Front wall of a pipe crawler's lamp housing: it carries four twin lamps and the rolling camera. Measure forward from the housing's face, across from the roll axis.

The housing's O-ring lies in its own groove, an octagon 113 wide and 117 high. Eight M4 screws pass at (±24.5, ±64) and (±62, ±24.5). The camera's sleeve has a 48 mm spigot and a flange that seats at 15, on four M3 on a 56 mm circle.

A cover plate of the same outline as this one, an octagon 138 wide and 142 high with a ridge 3 high and 56 wide on top, fills 7 to 15, with a 66.4 mm hole round that seat and a hollow 5.5 deep beyond it. It clamps a 2 mm window, 37.6 × 20.6 with round ends, over each lamp under a lip at 13.5, on a gasket 1.2 thick when clamped. Lamps centre on (±47, ±44), their long axes square to the diagonals. Each board is 32.6 × 15.6, with an M2 screw at its middle and its wires 5.3 from there toward the roll axis; its stack is 5.9 high and sheds 3.6 W. Behind, four M3 pillars stand at (±26, ±32).

The housing holds 0.7 bar, the camera weighs 2.2 kg. 50 a year.

The plate is a pressure wall, a heat sink and the camera's mount, so it is milled from 6061 and anodised.

The base is 7 mm thick, up to the cover. A 66 mm boss rises to 15 mm, so the camera's flange bears directly on this plate and not on the cover. The 48 mm bore runs the full 15 mm and gives the sleeve's seals a long seat.

Lamp boards sit 5 mm above the back face, which leaves metal under them to spread the heat. From the lip at 13.5, a 2 mm window and 1.2 mm of gasket put the rim at 10.3. The window's underside is then 0.6 mm clear of the 5.9 mm stack.

The pillars' threads need more than 7 mm of metal, so 8 mm pads stand 3.3 mm into the cover's hollow. Pockets in the back leave a 2.5 mm web. They stay inside the seal's path, so the O-ring bears on an unbroken flat. A groove 1.2 mm wide marks the seam with the cover.

The part in CadQuery (millimetres):

```python
"""Lamp plate. y runs aft, with the housing's face at y = 173, so forward is -y; x and z run from the roll axis, z up."""

import math
import cadquery as cq

SIDES = (-1, 1)  # starboard, port
PITCH = {2: 0.4, 2.5: 0.45, 3: 0.5, 4: 0.7, 5: 0.8, 6: 1}
CLEAR = {2: 2.4, 2.5: 2.9, 3: 3.4, 4: 4.5, 5: 5.5, 6: 6.6}
GASKET_ROOM = 1.2
PLATE_Y = 158
LAMP_HOUSING_Y = 173
LAMP_HALF = 69
RIDGE, PLATE_SEAM_Y = [(24, 74, 3), (28, 71, 5.5)], 166
PLATE_BOSS = 66  # the seat for the camera's sleeve comes through the cover
OCTAGON = [(37, 71, 12), (LAMP_HALF, 41, 12), (LAMP_HALF, -41, 12), (37, -71, 12)]
PLATE_SCREWS = [(a * x, b * z) for x, z in ((24.5, 64), (62, 24.5)) for a in SIDES for b in SIDES]
PLATE_LAMP = (47, 44)
LED_PITCH = 17
LAMP_W = 16
LAMP_DEPTH = 10
LAMP_SCREW = (0, 0)
LAMP_WIRES = (0, 5.3)
WINDOW_W = 21
WINDOW_Z = 6.5
LAMP_RIM = WINDOW_Z - GASKET_ROOM
SLEEVE_PCD = 56
PILLARS = [(a * 26, b * 32) for a in SIDES for b in SIDES]
FIN_W = 1.2
FIN_DEPTH = 1


def across(y):
    """The workplane across the roll axis at y; its coordinates are x and z, and it extrudes forward."""
    return cq.Workplane("XZ", origin=(0, y, 0))


def polar(r, angle):
    return r * math.cos(math.radians(angle)), r * math.sin(math.radians(angle))


def bolt_circle(d, count, start=0):
    return [polar(d / 2, start + 360 * k / count) for k in range(count)]


def tap(d, depth, spare=2):
    """A thread running aft from the origin, with its tap drill some spare pitches deeper."""
    r = (d - PITCH[d]) / 2
    end = depth + spare * PITCH[d]
    return (
        cq.Workplane("XY")
        .polyline([
            (0, 0), (d / 2, 0), (d / 2, depth), (r, depth), (r, end),
            (0, end + r * math.tan(math.radians(20))),
        ])
        .close()
        .revolve(360, (0, 0, 0), (0, 1, 0))
    )


def lamp_seat(place, wall):
    """The well of a lamp board, with its thread, a relief under its solder pads, and the wire hole."""
    return (
        cq.Workplane(place)
        .slot2D(LED_PITCH + LAMP_W, LAMP_W).extrude(LAMP_DEPTH)
        .moveTo(*LAMP_SCREW).circle(2 / 2).extrude(-wall)
        .moveTo(*LAMP_WIRES).slot2D(3.5 + 5.2, 5.2).extrude(-2)
        .moveTo(*LAMP_WIRES).circle(5 / 2).extrude(-wall)
    )


def lamp_rim(place):
    """It carries the window's gasket."""
    width = WINDOW_W - 0.4
    return cq.Workplane(place).slot2D(LED_PITCH + width, width).extrude(LAMP_RIM)


# each lamp's local y, and so its wires, points to the roll axis
PLATE_LAMPS = [
    cq.Plane(
        origin=(a * PLATE_LAMP[0], PLATE_Y + LAMP_DEPTH, b * PLATE_LAMP[1]),
        xDir=(-b, 0, a),
        normal=(0, -1, 0),
    )
    for a in SIDES for b in SIDES
]

half = RIDGE + OCTAGON
corners = [(x, z) for x, z, r in half] + [(-x, z) for x, z, r in half[::-1]]
plate = across(LAMP_HOUSING_Y).polyline(corners).close().extrude(LAMP_HOUSING_Y - PLATE_SEAM_Y - FIN_W)
for x, z, r in half:
    plate = (
        plate.edges("|Y")
        .filter(lambda e: abs(abs(e.Center().x) - x) < 0.01 and abs(e.Center().z - z) < 0.01)
        .fillet(r)
    )
plate = plate.faces("<Y").wires().toPending().offset2D(-FIN_DEPTH).extrude(FIN_W)

# boss and bore, then lamp seats, holes and pockets
plate = (
    plate
    .union(across(PLATE_SEAM_Y).circle(PLATE_BOSS / 2).extrude(PLATE_SEAM_Y - PLATE_Y))
    .cut(across(LAMP_HOUSING_Y).circle(48 / 2).extrude(LAMP_HOUSING_Y - PLATE_Y))
    .faces("<Y").edges().chamfer(0.8)
)
for place in PLATE_LAMPS:
    plate = plate.union(lamp_rim(place)).cut(lamp_seat(place, 5))
plate = plate.cut(
    across(LAMP_HOUSING_Y).pushPoints(PLATE_SCREWS).circle(CLEAR[4] / 2).extrude(LAMP_HOUSING_Y - PLATE_SEAM_Y)
)

thread = tap(3, 7)
for x, z in bolt_circle(SLEEVE_PCD, 4, 45):
    plate = plate.cut(thread.translate((x, PLATE_Y, z)))
plate = plate.union(across(PLATE_SEAM_Y).pushPoints(PILLARS).circle(8 / 2).extrude(3.3))
forward_thread = thread.rotate((0, 0, 0), (1, 0, 0), 180)
for x, z in PILLARS:
    plate = plate.cut(forward_thread.translate((x, LAMP_HOUSING_Y, z)))

pocket_depth = LAMP_HOUSING_Y - (PLATE_SEAM_Y + 2.5)
pockets = (
    across(LAMP_HOUSING_Y)
    .pushPoints([(s * 40, 0) for s in SIDES]).rect(26, 52).extrude(pocket_depth)
    .pushPoints([(s * 13, 41) for s in SIDES]).rect(17, 28).extrude(pocket_depth)
    .pushPoints([(0, -41)]).rect(43, 28).extrude(pocket_depth)
    .edges("|Y").fillet(6.5)
)
plate = plate.cut(pockets)

result = plate
```
